Background: a dredging head has a brass scoop whose thin lip runs just above the tank's floor and hits weld seams. Two skids behind it must prop the lip.

Positions from the auger's axis, y rearward, z up; the floor is at z −85:
- the scoop is 5 mm thick and 190 mm wide where its free lip begins; its underside rises from the lip at y 40, z −82, rearward at 48°; the lip is 45 mm long;
- a brass heel plate behind it has its underside at z −41 and ends at y 200.

Requirements:
- 2,200 N rearward at the lip;
- the machine also backs over seams and must not hook on them;
- no sparks on steel;
- 60 a year.

Unpropped, the lip is a cantilever. The push across it is 2,200 × sin 48° = 1,635 N, and 1,635 × 45 / (190 × 5²/6) = 93 MPa, close to the 110 at which welded brass yields. A blow on one corner would be worse.

Each skid is an upright gusset that fills the corner between the scoop's underside and the heel plate, so the push runs through it in its own plane. It is laser-cut from 5 mm brass C260, which doesn't spark and welds to both neighbours.

Its sole is about 25 mm long and lies at z −81, 4 mm above the floor. From there the lower edge climbs at about 15° to the heel's rear end, rounded by 40 mm where it starts. Backing over a seam, the head rides up this ramp. At the rear 6 mm of height is left, with a rounded corner. Tumbling breaks the edges.

The model, in build123d:

```python
"""Scoop skid, drawn flat from the auger's axis: x runs rearward (the brief's y), y up (the brief's z), and z across from the middle of the plate's thickness."""

import math
from build123d import *

def sin(a):
    return math.sin(math.radians(a))


def cos(a):
    return math.cos(math.radians(a))


def step(point, length, angle):
    return (point[0] + length * cos(angle), point[1] + length * sin(angle))


BRASS = 5
HOOD_TOP, HOOD_FLAT, HOOD_SLOPE, SILL_SLOPE, LIP_SLOPE = 115, (-30, 28), 40, 48, 14
RIDGE = (HOOD_FLAT[1], HOOD_TOP)
KNEE = step(RIDGE, 95, -HOOD_SLOPE)
HEEL = step(KNEE, 68, -90)
HOOD_LINE = [step((HOOD_FLAT[0], HOOD_TOP), 38, 180 + LIP_SLOPE), (HOOD_FLAT[0], HOOD_TOP), RIDGE, KNEE, HEEL, step(HEEL, 46, 180 + SILL_SLOPE)]
SCOOP_LONG = 45
HEEL_REAR = 200
SKID_SOLE = 30
BOX_FLOOR = -36


def outline(points):
    """A polygon; a third number rounds that corner."""
    with BuildSketch() as shape:
        Polygon(*[p[:2] for p in points], align=None)
        for p in points:
            if len(p) > 2:
                fillet(shape.vertices().sort_by_distance((*p[:2], 0))[0], p[2])
    face = shape.sketch.face()
    return Sketch([face if face.normal_at().Z > 0 else -face])


def under_scoop(z):
    """Where the scoop's underside is at the height z."""
    return step(HOOD_LINE[-1], (z - HOOD_LINE[-1][1]) / sin(SILL_SLOPE), SILL_SLOPE)


toe, top = step(HOOD_LINE[-1], SCOOP_LONG - 1, 180 + SILL_SLOPE), BOX_FLOOR - BRASS
with BuildPart() as skid:
    extrude(outline([toe, (toe[0] + SKID_SOLE, toe[1], 40), (HEEL_REAR, top - 6, 3), (HEEL_REAR, top), under_scoop(top)]), BRASS / 2, both=True)

result = skid.part
```
